- Holds the top edge of a glass side pane under a clean bench's canopy, one at each side. The pane's weight is carried at its lower edge; this part only stops the top from moving sideways when the glass is wiped.
- Datum: the canopy's soffit, the rear wall, and the pane's middle plane.
- Pane: 5 mm thick, top edge 7.5 mm below the soffit, running from 7.5 to 370 mm before the wall. It is bedded in silicone, which needs at least 1 mm at each face, and its height may be 3 mm out.
- M3 threads in the soffit, on the pane's plane, 50 and 320 mm before the wall.
- The canopy's edge is 6.8 mm outboard of that plane.
- Wiped with 70% ethanol, seen by the user.
- 600 a year.

A plain U, closed side up against the soffit, takes the glass edge. Aluminium 6063 extrudes to thin, even walls, and anodising stands up to ethanol. At this volume a length of section is simply sawn, drilled and countersunk.

The groove is 8 mm wide: 5 mm of glass and 1.5 mm of silicone at each face. With 1.5 mm walls the outside is 11 mm, so the channel stays 1.3 mm inside the canopy's edge.

It is 15 mm deep. The pane's edge therefore sits 7.5 mm inside the groove. The floor is 3 mm thick, which leaves 4.5 mm above the glass: 3 mm for errors in height and 1.5 mm for silicone.

The same floor takes two M3 countersunk screws, 50 mm from each end. Their heads sink fully, so glass can never rest on a screw. The length of 370 mm runs from the wall to the pane's front corner.

The part in FreeCAD (millimetres):

```python
"""Head channel, drawn upside down: z runs down from the soffit, x is from the pane's middle plane and y from the middle of the length."""

import FreeCAD as App
import Part
from FreeCAD import Vector

FASCIA_Y = 225
WALL_Y = 600
CHANNEL_W = 11
CHANNEL_H = 15
CHANNEL_FLOOR = 3
GROOVE_W = 8
HEAD_Y = FASCIA_Y + 5
HEAD_L = WALL_Y - HEAD_Y
CHANNEL_SCREW_IN = 50
CLEAR = {3: 3.4, 4: 5, 6: 7}
SINK = 6.8


def channel_holes(length):
    return [Vector(0, s * (length / 2 - CHANNEL_SCREW_IN), 0) for s in (-1, 1)]


def u_section(outside, inside, foot, floor):
    half = [(outside / 2, foot), (outside / 2, CHANNEL_H), (inside / 2, CHANNEL_H), (inside / 2, floor)]
    return half + [(-x, z) for x, z in half[::-1]]


CHANNEL = u_section(CHANNEL_W, GROOVE_W, 0, CHANNEL_FLOOR)
length = HEAD_L

points = [Vector(x, -length / 2, z) for x, z in CHANNEL]
profile = Part.Face(Part.makePolygon(points + points[:1]))
bar = profile.extrude(Vector(0, length, 0))

for at in channel_holes(length):
    top = at + Vector(0, 0, CHANNEL_FLOOR)
    bar = bar.cut(Part.makeCylinder(CLEAR[3] / 2, 2 * CHANNEL_FLOOR, top, Vector(0, 0, -1)))
    # 90 degree countersink: as deep as its radius
    bar = bar.cut(Part.makeCone(SINK / 2, 0, SINK / 2, top, Vector(0, 0, -1)))

result = bar
Part.show(result)
```
